An electronics bay on a body-worn machine has a milled beam as its floor and an 8 mm lid on top. The two must stand exactly 49 mm apart at three points, where M4 screws pull the lid down into the beam with about 2.5 kN each.

Design the support that goes round each screw. Wiring and a cross stay run close by, so it must stay inside a 12 mm circle about the screw. The wearer carries every gram. The bay is dry and closed. Ninety are needed each year, and they should cost next to nothing.

A tube round the screw keeps the distance and puts the clamping force straight into the beam, with no bending in the lid.

Standard 8 mm aluminium tube with a 1.5 mm wall fits the 12 mm circle with room to spare. Its 5 mm bore lets the M4 screw drop through without threading or reaming. The section is π/4 × (8² − 5²) = 31 mm², so 2.5 kN gives 82 MPa, against a yield of about 275 for 6061-T6. Steel would only add mass.

The one size that matters is the length, 49 mm, equal on all three so that the lid does not rock. The tube is sawn square against a stop and tumbled to remove burrs. In a dry, closed bay it needs no coating.

The model, in build123d:

```python
"""Pillar."""

from build123d import *

BAY_H = 49
PILLAR_D = 8
TUBE_WALL = 1.5
CUT = Mode.SUBTRACT


def disc(d, at=(0, 0)):
    return Pos(*at) * Face(Wire.make_circle(d / 2))


def prism(faces, start, end, plane=Plane.XY, mode=Mode.ADD):
    """Extrudes one sketch face, or several, between two heights above a plane."""
    for face in faces if isinstance(faces, list) else [faces]:
        extrude(plane.offset(start) * face, amount=end - start, dir=plane.z_dir, mode=mode)


def pocket(faces, start, end, plane=Plane.XY):
    prism(faces, start, end, plane, CUT)


bore = PILLAR_D - 2 * TUBE_WALL
outside = PILLAR_D
length = BAY_H

with BuildPart() as part:
    prism(disc(outside), 0, length)
    pocket(disc(bore), 0, length)

result = part.part
```
